Customers bolt up to 80 kg of equipment to the deck of a patrol rover, and the deck is only 3 mm aluminium sheet. It needs something underneath that takes the screws and spreads their load to the two side frames, which stand 338 mm apart and carry the deck on their 8 mm top edges.

The equipment has M8 screws at x = ±120 mm from the rover's middle, in three pairs 140 mm apart lengthwise; one of these pieces serves each pair. Reckon with 3 g on rough ground, and with half of it on one pair, so 1.2 kN. The screws come from above through the sheet, and nobody can reach a nut below. There are 40 mm free under the sheet, and the deck is lowered between the frames as one unit. That makes 90 pieces a year.

With no way to reach a nut, the thread has to be in the piece, and that sets its depth. An M8 thread in aluminium wants two diameters, 16 mm; its drill runs 5 mm deeper, and 4 mm of metal stays underneath to keep water out. That makes 25 mm. A width of 20 mm leaves 6 mm beside each thread.

Bending then hardly matters. The screws sit 53 mm from the middle of the frames' edges, so 0.6 kN on each gives 32 N m, and the 20 × 25 mm section, less the thread's hole, sees about 23 MPa.

So it is a length of 6061-T6 flat bar, sawn and tapped twice, and stitch-welded under the sheet; short stitches pull a 3 mm deck less than a full seam. At 336 mm it has 1 mm to spare at each end, which lets the deck drop in. The sheet carries the load over that last gap to the frames.

The model, in OpenSCAD:

```openscad
// Deck beam.

$fn = 96;
eps = 0.01;

PITCH = 1.25;  // M8
TUB_W = 338;
DECK_BEAM = [20, 25];
LOAD_X = 120;
LOAD_THREAD = 16;

// Blind hole down from z = 0 to a depth.
module hole(d, depth) {
    translate([0, 0, -depth])
        cylinder(d = d, h = depth + eps);
}

// Blind thread at its major diameter, with the tap drill's hole four pitches deeper.
module tapped(d, depth) {
    hole(d, depth);
    hole(round((d - PITCH) * 10) / 10, depth + 4 * PITCH);
}

// Stitch-welded under the deck, from side frame to side frame.
module deck_beam() {
    difference() {
        translate([-(TUB_W - 2) / 2, -DECK_BEAM[0] / 2, -DECK_BEAM[1]])
            cube([TUB_W - 2, DECK_BEAM[0], DECK_BEAM[1]]);
        for (s = [-1, 1])
            translate([s * LOAD_X, 0, 0])
                tapped(8, LOAD_THREAD);
    }
}

deck_beam();
```
